The robot stands on a four-legged table, and this beam joins two of the legs under the table top. Measure from its mid-length. The legs are 200 mm square and their inner faces stand at ±775 mm. The top plate lies on the beam, with its underside 1,160 mm above the floor. Two cross beams, 200 wide and 150 high, butt against the beam's inner side at ±300 mm with their tops flush. When the arm stops hard over this side, each of them brings down up to 30 kN. Empty pallets pass underneath; their tops are at 800 mm and want 100 mm of air. None of these joints is ever undone. The hall is dry. We need 120 a year.

The beam spans 1,550 mm between two legs and takes 30 kN at two points, each 475 mm from an end. Taken as simply supported, that bends it with 30 × 0.475 = 14.3 kN m.

A rectangular tube of mild steel S235, 200 x 150 x 8 mm, has a section modulus of about 247 cm³, so the stress is 58 MPa against a yield of 235. The 200 mm width matches the legs, so the side walls line up where they are welded. The 150 mm depth matches the cross beams and leaves the underside at 1,010 mm, well above the pallets.

The piece is a straight saw cut at both ends. Welding the ends to the legs shuts the tube, so a 6 mm hole in the underside, 300 mm from one end, lets the hot air out.

The part in OpenSCAD (millimetres):

```openscad
// Long beam. z runs along it from one end, so its mid-length is at z = 775; y points up.

$fn = 96;
eps = 1;

TABLE = [1950, 1480];
LEG = 200;
LEG_WALL = 8;
BEAM_H = 150;
BEAM_L = [TABLE[0] - 2 * LEG, TABLE[1] - 2 * LEG];

w = LEG;
h = BEAM_H;
wall = LEG_WALL;
length = BEAM_L[0];

module rectangle_rounded(w, h, r) {
    offset(r = r)
        square([w - 2 * r, h - 2 * r], center = true);
}

module vent(h, z = 40, d = 6, depth = 10) {
    translate([0, -h / 2 - eps, z])
        rotate([-90, 0, 0])
            cylinder(d = d, h = depth + eps);
}

difference() {
    linear_extrude(length)
        difference() {
            rectangle_rounded(w, h, 2 * wall);
            rectangle_rounded(w - 2 * wall, h - 2 * wall, wall);
        }
    vent(BEAM_H, 300);
}
```
